This is the frame and cylinder of a small air-driven nipper. Distances run forward from its rear face, on the cylinder axis.

- Outside: 36 mm square, for brackets with M4 screws 28 × 30 mm apart, 6 mm deep, on four sides; also two M4 through bolts 28 mm apart.
- Piston: 29.92 mm, sliding from 12 mm forward. Air at 0.5 MPa, proof 0.75 MPa.
- Return spring: 28 mm outside, its front end at 62 mm.
- Cap: M32 × 1, with a 30 × 1.5 O-ring in a 30 mm groove near the rear face.
- Blades: 9 mm thick, 20 mm wide, pivoting upright at 86 mm on a 4 mm pin with a 4.5 × 1.8 mm sunk head. Below, the pin screws into a knurled 6 mm insert, 3 mm long.
- Stay behind a plane through a point at 112 mm, 3.9 mm above the axis, falling 36 degrees rearward.
- At most 160 g. 3,000 a year.

The mass limit rules out steel, so I saw the body from square 6061-T6 extrusion, bore and thread it on the lathe, and mill the rest. The piston runs directly in a 30 mm bore, honed and hard anodised. That leaves 1.4 mm of metal behind the M4 drillings. Side rows are set 5 mm further forward than top rows, so that threads on neighbouring faces don't meet.

At the rear, a 32.4 mm seat squeezes the 1.5 mm O-ring to 1.2 mm. A cone from 31 to 30 mm leads the piston's seal in. In the floor, a 28.5 mm recess keeps the spring off the bore's wall.

A 9.1 mm slot guides the blades and vents the spring's side. The nose tapers to 16 mm wide and 20 mm high. Its 0.5 mm front chamfer keeps the lower cheek 0.2 mm inside the sloping plane; a sharp corner would cross it.

The model, in FreeCAD:

```python
"""Body: the bore lies on X, the rear face at x = 0, the nose toward -X, so a distance forward is -x; the pivot runs along Z."""

import math

import FreeCAD as App
import Part
from FreeCAD import Vector

SIDE = 36
EDGE_R = 0.5  # corners of the extruded bar
BLOCK_L = 72  # the full square part
BODY_L = 93
NOSE_W = 16
CHEEKS = 20  # over both cheeks
SWEEP_R = 12  # from the block down to a cheek
NOSE_BREAK = 0.5  # chamfer of the cheeks' front edges, outside and into the slot
SLOT_W = 9.1
SLOT_ROOT = 60
PIVOT_BACK = 7  # from the tip of the nose
PIVOT_D = 4
MOUNT_ACROSS, MOUNT_ALONG = 28, 30
TOP_ROW, SIDE_ROW = 18, 23  # first rows from the rear face
M4_D = 4
M4_DRILL = 3.3
M4_SINK = 4.6
MOUNT_DEPTH = 6
TAP_ROOM = 1.2  # drilled on below an M4 thread
BOLT_D, BOLT_ROW = 4.3, 65  # through holes for M4 bolts, beside the slot
BORE_D, BORE_L = 30, 60.5  # honed, hard anodised and polished to Ra 0.4 or finer
SPRING_SEAT_D, SPRING_SEAT_L = 28.5, 1.5  # keeps the return spring off the bore's wall
THREAD_D = 32
THREAD_END = 9.5  # from the rear face
RELIEF_D, RELIEF_W = 32.4, 1.5  # behind the thread
SEAL_BORE_D, SEAL_BORE_L = 32.4, 3.4
LEAD_D, LEAD_L = 31, 1  # cone that leads the piston's seal into the bore
LEAD_IN = 0.3  # chamfer of the seats for the cap's seal and the insert
DRILL_POINT = 140
PIN_SEAT_D = 4.6
PIN_HEAD_H = 1.8  # sunk flush
INSERT_D = 6
SEAT_DRILL, SEAT_DRILLED, SEAT_REAMED = 5.8, 3.7, 3.2  # the insert's seat


def point_length(d):
    """Height of the cone that a drill leaves."""
    return d / 2 / math.tan(math.radians(DRILL_POINT / 2))


PIVOT_X = PIVOT_BACK - BODY_L
SWEEP_RISE = (SIDE - CHEEKS) / 2
SWEEP_X = -BLOCK_L - math.sqrt(SWEEP_R**2 - (SWEEP_R - SWEEP_RISE) ** 2)  # where the sweep meets the cheek
FLOOR_X = -BORE_L - SPRING_SEAT_L


def mount_holes(first_row):
    """One face's mounting pattern: x, and the distance across the face."""
    return [(-row, way * MOUNT_ACROSS / 2) for row in (first_row, first_row + MOUNT_ALONG) for way in (-1, 1)]


def polygon_face(points):
    """Flat face inside the closed outline of the points."""
    return Part.Face(Part.makePolygon(points + points[:1]))


def drilling(d, depth, thread_d=0, thread_depth=0, sink=0):
    """The room of a blind hole that goes down from z = 0; a tapped one has its thread and countersink."""
    mouth = [(d / 2, 0)]
    if thread_d:
        mouth = [(sink / 2, 0), (thread_d / 2, (thread_d - sink) / 2), (thread_d / 2, -thread_depth), (d / 2, -thread_depth)]
    profile = [(0, 0), *mouth, (d / 2, -depth), (0, -depth - point_length(d))]
    return polygon_face([Vector(r, 0, z) for r, z in profile]).revolve(Vector(), Vector(0, 0, 1), 360)


tapped = drilling(M4_DRILL, MOUNT_DEPTH + TAP_ROOM, M4_D, MOUNT_DEPTH, M4_SINK)

body = Part.makeBox(BODY_L, SIDE, SIDE, Vector(-BODY_L, -SIDE / 2, -SIDE / 2))
body = body.makeFillet(EDGE_R, [e for e in body.Edges if e.Length > SIDE + 1])

# taper of the nose
taper = polygon_face([
    Vector(-BLOCK_L, SIDE / 2, -SIDE),
    Vector(-BODY_L, SIDE / 2, -SIDE),
    Vector(-BODY_L, NOSE_W / 2, -SIDE),
]).extrude(Vector(0, 0, 2 * SIDE))
body = body.cut(taper).cut(taper.mirror(Vector(), Vector(0, 1, 0)))

# sweep down to the cheeks
block_end = Vector(-BLOCK_L, -SIDE, SIDE / 2)
cheek_end = Vector(SWEEP_X, -SIDE, CHEEKS / 2)
centre = Vector(SWEEP_X, -SIDE, CHEEKS / 2 + SWEEP_R)
middle = centre + ((block_end + cheek_end) * 0.5 - centre).normalize() * SWEEP_R
outline = Part.makePolygon([
    block_end,
    Vector(-BODY_L, -SIDE, SIDE / 2),
    Vector(-BODY_L, -SIDE, CHEEKS / 2),
    cheek_end,
])
arc = Part.Arc(cheek_end, middle, block_end).toShape()
sweep = Part.Face(Part.Wire(outline.Edges + [arc])).extrude(Vector(0, 2 * SIDE, 0))
body = body.cut(sweep).cut(sweep.mirror(Vector(), Vector(0, 0, 1)))

# blade slot, which also vents the spring's side
body = body.cut(Part.makeBox(BODY_L, 2 * SIDE, SLOT_W, Vector(-SLOT_ROOT - BODY_L, -SIDE, -SLOT_W / 2)))
front_edges = [e for e in body.Edges if abs(e.CenterOfMass.x + BODY_L) < 0.01 and e.Length > NOSE_W - 0.01]
body = body.makeChamfer(NOSE_BREAK, front_edges)

# seal seat, thread, relief, lead-in, cylinder bore and spring seat
relief_end = THREAD_END + RELIEF_W
bore = polygon_face([Vector(x, r, 0) for x, r in (
    (0, 0),
    (0, SEAL_BORE_D / 2 + LEAD_IN),
    (-2 * LEAD_IN, SEAL_BORE_D / 2),
    (-SEAL_BORE_L, SEAL_BORE_D / 2),
    (-SEAL_BORE_L - (SEAL_BORE_D - THREAD_D) / 2, THREAD_D / 2),
    (-THREAD_END, THREAD_D / 2),
    (-THREAD_END, RELIEF_D / 2),
    (-relief_end, RELIEF_D / 2),
    (-relief_end, LEAD_D / 2),
    (-relief_end - LEAD_L, BORE_D / 2),
    (-BORE_L, BORE_D / 2),
    (-BORE_L, SPRING_SEAT_D / 2),
    (FLOOR_X, SPRING_SEAT_D / 2),
    (FLOOR_X, 0),
)]).revolve(Vector(), Vector(1, 0, 0), 360)
body = body.cut(bore)

for turn, first_row in ((0, TOP_ROW), (90, SIDE_ROW), (180, TOP_ROW), (270, SIDE_ROW)):
    for x, y in mount_holes(first_row):
        hole = tapped.translated(Vector(x, y, SIDE / 2))
        body = body.cut(hole.rotated(Vector(), Vector(1, 0, 0), turn))

for z in (MOUNT_ACROSS / 2, -MOUNT_ACROSS / 2):
    body = body.cut(Part.makeCylinder(BOLT_D / 2, 2 * SIDE, Vector(-BOLT_ROW, -SIDE, z), Vector(0, 1, 0)))

body = body.cut(Part.makeCylinder(PIVOT_D / 2, 2 * SIDE, Vector(PIVOT_X, 0, -SIDE)))
body = body.cut(Part.makeCylinder(PIN_SEAT_D / 2, SIDE, Vector(PIVOT_X, 0, CHEEKS / 2 - PIN_HEAD_H)))

# seat of the insert; its mouth also clears the foot of the sweep
seat = polygon_face([Vector(r, 0, z) for r, z in (
    (0, -SEAT_REAMED),
    (INSERT_D / 2 + LEAD_IN, -SEAT_REAMED),
    (INSERT_D / 2 + LEAD_IN, 0),
    (INSERT_D / 2, LEAD_IN),
    (INSERT_D / 2, SEAT_REAMED),
    (SEAT_DRILL / 2, SEAT_REAMED),
    (SEAT_DRILL / 2, SEAT_DRILLED),
    (0, SEAT_DRILLED),
)]).revolve(Vector(), Vector(0, 0, 1), 360)
body = body.cut(seat.translated(Vector(PIVOT_X, 0, -CHEEKS / 2)))

result = body.removeSplitter()
Part.show(result)
```
